- Job: the shorter of two links between a hinge's arm and its door boss. It also turns the closing spring's push into a pull toward shut.
- Datum: the arm pivot, with the door 115° open; x forward, z up.
- Arm: 12 mm wide inside, rivet 2.4 mm.
- Boss: 2.4 mm rivet at (15.0, -2.3), between pillars 7.7 mm apart.
- The link passes between two stud tips 8.0 mm apart, and nests in a channel 8.0 mm wide inside when shut.
- At full opening, the door frame's edge comes up to (9.7, 2.6).
- Spring: 11.4 mm wide, with a rounded foot of 3.7 mm radius. It presses toward the arm pivot from 66° above x, with about 156 N open and 63 N shut. It may be held 5 mm off the axis.
- The link swings 73° down to shut. It should hardly turn while well open, and pull with at least 0.1 N m when shut.
- Load: 470 N of compression between the pivots.
- 500,000 a year, greased.

A straight link would run into the door frame's edge, so this one arches over it. The arch takes the 470 N about 7 mm off the line between the pivots. For that bending it is a channel in 1.5 mm C45, hardened through, at an estimated 670 MPa.

The flanges stand 11.7 mm apart outside at the arm, where they fill its width and lie under the spring. They draw in to 7.4 mm, which passes between the studs and the boss's pillars.

Each flange carries a cam at its hub. The cam is concentric at 5 mm radius up to about 107°, so for the first 40° of swing the spring pushes almost through the pivot. Beyond the crest the flank falls toward the hub, and the spring turns the link shut. The cams are greased, since friction eats into that torque.

The link is blanked from soft spheroidised strip, formed, trimmed and pierced, then hardened and nickel plated. The 2.5 mm holes leave 0.1 mm of play on the rivets.

The model, in CadQuery:

```python
"""Inner link plate."""

import math
import cadquery as cq


def polar(length, angle):
    return cq.Vector(length * math.cos(math.radians(angle)), length * math.sin(math.radians(angle)))


def bearing(way):
    return math.degrees(math.atan2(way.y, way.x))


def eye(before, centre, radius, after):
    """The corners that lead from one corner anticlockwise round a circle to the next."""
    p, q = cq.Vector(*before[:2]) - centre, cq.Vector(*after[:2]) - centre
    start = bearing(p) + math.degrees(math.acos(radius / p.Length))
    step = (bearing(q) - math.degrees(math.acos(radius / q.Length)) - start) % 360 / 2
    tips = [centre + polar(radius / math.cos(math.radians(step / 2)), start + k * step) for k in (0.5, 1.5)]
    return [before, *[(tip.x, tip.y, radius) for tip in tips], after]


def both_sides(half):
    """The corners of a half outline, with their mirror image across the x axis."""
    return [*half, *[(x, -y, *radius) for x, y, *radius in half[::-1]]]


PIVOT_HOLE = 2.5
INNER_RIVET = cq.Vector(55.5, -8.9)
HALF = 7
OPEN = 115
BOSS_AT, BOSS_TURN = cq.Vector(75.2, -12.7), 90 - OPEN
INNER_PIN = cq.Vector(-4.9, -0.6)
CHEEK_HALF = 8.8


def on_boss(point):
    return BOSS_AT + polar(point.Length, bearing(point) + BOSS_TURN)


EYE_R = 2.25
LINK_HALF = 5.85
INNER_T, INNER_R, INNER_TOP, INNER_HALF, HUB_R = 1.5, 0.8, 6.8, 3.7, 2.6
INNER_PLAN = (LINK_HALF, 2.6, INNER_HALF, 6.2)
EYE = on_boss(INNER_PIN) - INNER_RIVET
CAM_R, CREST = 5, polar(5.03, 113)  # concentric up to the crest, then a falling flank that pulls the door shut
CAM_EDGE = [
    *eye((3.4, 3.75, 0.8), cq.Vector(0, 0), CAM_R, (CREST.x, CREST.y, 0.8)),
    *eye((CREST.x, CREST.y), cq.Vector(0, 0), HUB_R, (3.8, -2.7, 1.5))[1:],
]
INNER_EDGE = [
    *CAM_EDGE, (8.1, 3.7, 1.2), (12.95, 1, 0.6), *eye((13.35, -0.5, 0.5), EYE, EYE_R, (13.4, 4.6, 2)),
    (12, 5.85, 1), (6.2, INNER_TOP + 0.7), (4.9, 3.75, 0.8),
]


def outline(plane, corners):
    """A closed wire on a workplane through corners (x, y) or (x, y, radius)."""
    points, path = [cq.Vector(*c[:2]) for c in corners], []
    for k, (at, corner) in enumerate(zip(points, corners)):
        back = (points[k - 1] - at).normalized()
        on = (points[(k + 1) % len(points)] - at).normalized()
        radius = corner[2] if corner[2:] else 0
        half_angle = back.getAngle(on) / 2
        reach = radius / math.tan(half_angle)
        middle = at + (back + on).normalized() * (radius / math.sin(half_angle) - radius)
        path.append((at + back * reach, middle, at + on * reach))

    last = path[-1][2]
    wire = plane.moveTo(last.x, last.y)
    for start, middle, end in path:
        if (start - last).Length > 1e-5:
            wire = wire.lineTo(start.x, start.y)
        if (end - start).Length > 1e-5:
            wire = wire.threePointArc((middle.x, middle.y), (end.x, end.y))
        last = end
    return wire.close()


def across(corners, half):
    return outline(cq.Workplane("XZ"), corners).extrude(half, both=True)


def cross_holes(points, diameter):
    return cq.Workplane("XZ").pushPoints(points).circle(diameter / 2).extrude(CHEEK_HALF, both=True)


def link_skin(top, plan, radius, depth):
    """All that lies under a waisted link's outer face (depth 0) or its inner face; radius: its bends' outer one."""
    wide, start, narrow, end = plan
    shift = depth * math.tan(math.atan2(wide - narrow, end - start) / 2)
    side = [
        (-7, wide - depth),
        (start - shift, wide - depth, 4 - depth),
        (end - shift, narrow - depth, 3 + depth),
        (26, narrow - depth),
    ]
    return (
        outline(cq.Workplane("XY").workplane(offset=top - depth), both_sides(side))
        .extrude(-14)
        .faces(">Z")
        .edges("not |Y")
        .fillet(radius - depth)
    )


def inner_skin(depth):
    return link_skin(INNER_TOP, INNER_PLAN, INNER_R + INNER_T, depth)


result = (
    inner_skin(0)
    .cut(inner_skin(INNER_T))
    .intersect(across(INNER_EDGE, HALF))
    .cut(cross_holes([(0, 0), (EYE.x, EYE.y)], PIVOT_HOLE))
)
```
